The operator of a winding machine watches the work through a door and reaches through the same window to load rotors. This part fills the window around the loading opening.

- Datum: the middle of the door's window, which is 270 mm wide and 515 mm high.
- The part sits behind the aluminium door on 10 mm spacers. Twelve M5 screws pass at (±171, ±279), (±171, ±247) and (±139, ±279) mm.
- Loading opening: the window's full width and 180 mm high, centred 40 mm below the datum.
- A shutter, 329 x 215 mm, slides 0.2 mm behind the rear face and must cover the opening with at least 10 mm of overlap.
- It must stop a 20 g pulley thrown at 26 m/s, about 7 J.
- Temperature swing: 20 K. Quantity: 40 a year.

Seeing through the part and stopping a 7 J hit point to polycarbonate; acrylic is as clear but cracks. The sheet is 5 mm thick, smoked, and still to be proved by an impact test. It is routed flat, so the rear face stays smooth for the shutter.

The outline is 362 x 576 mm, which puts the outer screws 9 to 10 mm from the edge. The opening is 300 x 180 mm, wider than the window, so its upright edges hide behind the door. The shutter still overlaps it by 14.5 mm a side.

Polycarbonate grows more than the aluminium door: 558 × 47e-6 × 20 = 0.5 mm between the outermost screws. The holes are 6 mm for M5 screws, which lets the sheet move without buckling.

The part in CadQuery (millimetres):

```python
"""Pane."""

import cadquery as cq

PANE = (362, 576)
PANE_T = 5
HATCH, HATCH_UP = (300, 180), -40  # the loading opening
PANE_SCREWS = [(171, 279), (171, 247), (139, 279)]  # at each corner

CORNER_HOLES = [(i * x, j * y) for x, y in PANE_SCREWS for i in (-1, 1) for j in (-1, 1)]

hatch = (
    cq.Workplane("XY")
    .center(0, HATCH_UP)
    .rect(*HATCH)
    .extrude(PANE_T)
    .edges("|Z")
    .fillet(5)
)

pane = (
    cq.Workplane("XY")
    .rect(*PANE)
    .extrude(PANE_T)
    .edges("|Z")
    .fillet(3)
    .cut(hatch)
    .faces(">Z")
    .workplane(origin=(0, 0, 0))
    .pushPoints(CORNER_HOLES)
    .hole(6)
)

result = pane
```
